This housing holds a vacuum pump's mains power supply and leads its heat, an estimated 48 W, up into the rim of a water-cooled drum. In mm, x runs from the pump's axis to the connector side, y to the right facing it and z up from the lower edge: the drum is 308 across with a flat at x 101, and has M6 threads at radius 144, ±58°, ±103° and ±148° from x, for screws from a floor plate below; the supply (102×200×40) is cooled through its top, with M4 threads at x −82 and −2, y ±85. A mains panel (184×52.4×1.5) lies flush in the flat on M3 screws at y ±87, z 9 and 42, its inlet reaching 24 behind; a 48 V lead rises through a 24 bush at (55, −45), inlet and supply each need an earth screw, and 400 are made a year.

Heat must cross this part to reach the cooled rim, so it is a bowl with its roof uppermost. The supply hangs on a milled seat under the roof, and the roof lies against the rim. Even if all 48 W left by one long side of the seat, the 52 mm of 7 mm roof to the wall would cost only 48 × 0.052 / (150 × 0.2 × 0.007) = 12 K.

I sand cast it in A356. Milled from solid, about 2.6 of 3.5 litres would become chips. The inside has 2° of draft and 3 mm fillets; seats are machined.

The height of 53 mm is 7 for the roof, 3 for the seat, 40 for the supply and 3 clear of the floor. Behind the panel's 1.5 mm recess, the 7 mm wall leaves the M3 screws at least 5.5 mm of thread. A 164 × 43 mm window clears the inlet.

Six wall bosses guide the long M6 screws through. Two 20 mm bosses, level with the seat, give the M4 earth screws 10 mm of metal.

The model, in CadQuery:

```python
"""Supply drum."""

import math
import cadquery as cq


def polar(r, *angles):
    return [(r * math.cos(math.radians(a)), r * math.sin(math.radians(a))) for a in angles]


def grid(xs, ys):
    return [(x, y) for x in xs for y in ys]


def top(z):
    return cq.Workplane("XY", origin=(0, 0, z))


def under(z):
    """A face that looks down; its y runs against the piece's."""
    return cq.Workplane(cq.Plane(origin=(0, 0, z), xDir=(1, 0, 0), normal=(0, 0, -1)))


BODY_R, EDGE = 154, 0.5
BREAK = 0.3  # the chamfer on the other cut edges that a hand meets
SUPPLY_H = 53
BOLT_R = 144
DUCT_D = 24
FLAT_X, WALL, ROOF_T, DRAFT, CAST_R, STOCK = 101, 7, 7, 2, 4, 3
TIE_SPOTS = polar(BOLT_R, -103, -58, 58, 103, 148, -148)
TIE_BOSS_R = 9
PANEL_W, PANEL_T, PANEL_SCREW_Y, WINDOW_W, WINDOW_EDGE, WINDOW_R = 184, 1.5, 87, 164, 5, 6.5
PANEL_FACE = cq.Workplane("YZ", origin=(FLAT_X - PANEL_T, 0, 0))
MAINS_SPOTS = grid((-PANEL_SCREW_Y, PANEL_SCREW_Y), (9, 42))
PSU_L = 200
PSU_W = 102
PSU_X = -42
PSU_Z = SUPPLY_H - ROOF_T - 3
PSU_SPOTS = grid((PSU_X - 40, PSU_X + 40), (-85, 85))
TERMINAL_Y = 45
EARTH_SPOTS = [(50, -90), (50, -5)]  # seen from below


def drum_room(high):
    """The cast inside of a drum."""
    # The plan is drawn small, then grown to round its corners
    round_r = 2 * CAST_R
    inset = WALL + round_r
    plan = (
        top(-STOCK)
        .circle(BODY_R - inset)
        .extrude(-1)
        .moveTo(FLAT_X - inset + BODY_R, 0)
        .rect(2 * BODY_R, 2 * BODY_R)
        .cutThruAll()
        .pushPoints(TIE_SPOTS)
        .circle(TIE_BOSS_R + round_r)
        .cutThruAll()
    )
    room = (
        plan.faces(">Z")
        .wires()
        .toPending()
        .offset2D(round_r)
        .extrude(STOCK + high - ROOF_T, combine=False, taper=DRAFT)
    )
    return room.faces(">Z").edges().fillet(CAST_R - 1)


def supply_pads():
    """The seats of the power supply and the earth screws, with draft and a fillet at their roots."""
    deep = SUPPLY_H - PSU_Z
    root_z = SUPPLY_H - ROOF_T + 0.1
    psu_outline = cq.Sketch().rect(PSU_W, PSU_L).vertices().fillet(CAST_R)
    psu_seat = under(SUPPLY_H).center(PSU_X, 0).placeSketch(psu_outline).extrude(deep, taper=DRAFT)
    earth_seats = under(SUPPLY_H).pushPoints(EARTH_SPOTS).circle(10).extrude(deep, taper=DRAFT)
    return (
        under(SUPPLY_H)
        .box(3 * BODY_R, 3 * BODY_R, ROOF_T - 0.1, centered=(True, True, False))
        .union(psu_seat)
        .union(earth_seats)
        .edges(cq.selectors.BoxSelector((-BODY_R, -BODY_R, root_z - 0.05), (BODY_R, BODY_R, root_z + 0.05)))
        .fillet(CAST_R - 1)
    )


def window(high):
    height = high - ROOF_T - WINDOW_EDGE + 2
    return (
        cq.Workplane("YZ", origin=(FLAT_X - PANEL_T, 0, WINDOW_EDGE + height / 2))
        .rect(WINDOW_W, height)
        .extrude(-2 * WALL)
        .edges("|X")
        .fillet(WINDOW_R)
    )


def drum(high, pads):
    """A drum's shell with the seat and window of its panel."""
    seat = cq.Workplane("YZ", origin=(FLAT_X - PANEL_T, 0, 0)).rect(PANEL_W + 0.6, 2 * high).extrude(PANEL_T)
    return (
        top(0)
        .circle(BODY_R)
        .extrude(high)
        .edges("%CIRCLE")
        .chamfer(EDGE)
        .moveTo(FLAT_X + BODY_R, 0)
        .rect(2 * BODY_R, 3 * BODY_R)
        .cutThruAll()
        .cut(drum_room(high).cut(pads))
        .cut(seat)
        .faces(">X")
        .edges()
        .filter(lambda e: math.hypot(FLAT_X, e.Center().y) < BODY_R - 1)
        .chamfer(BREAK)
        .cut(window(high))
    )


supply = (
    drum(SUPPLY_H, supply_pads())
    .copyWorkplane(top(SUPPLY_H))
    .pushPoints(TIE_SPOTS)
    .hole(6.6)
    .pushPoints(PSU_SPOTS)
    .hole(4.5)
    .pushPoints([(55, -TERMINAL_Y)])
    .hole(DUCT_D)
    .copyWorkplane(under(PSU_Z))
    .pushPoints(EARTH_SPOTS)
    .hole(4)
    .copyWorkplane(PANEL_FACE)
    .pushPoints(MAINS_SPOTS)
    .hole(3, 10)
)

result = supply
```
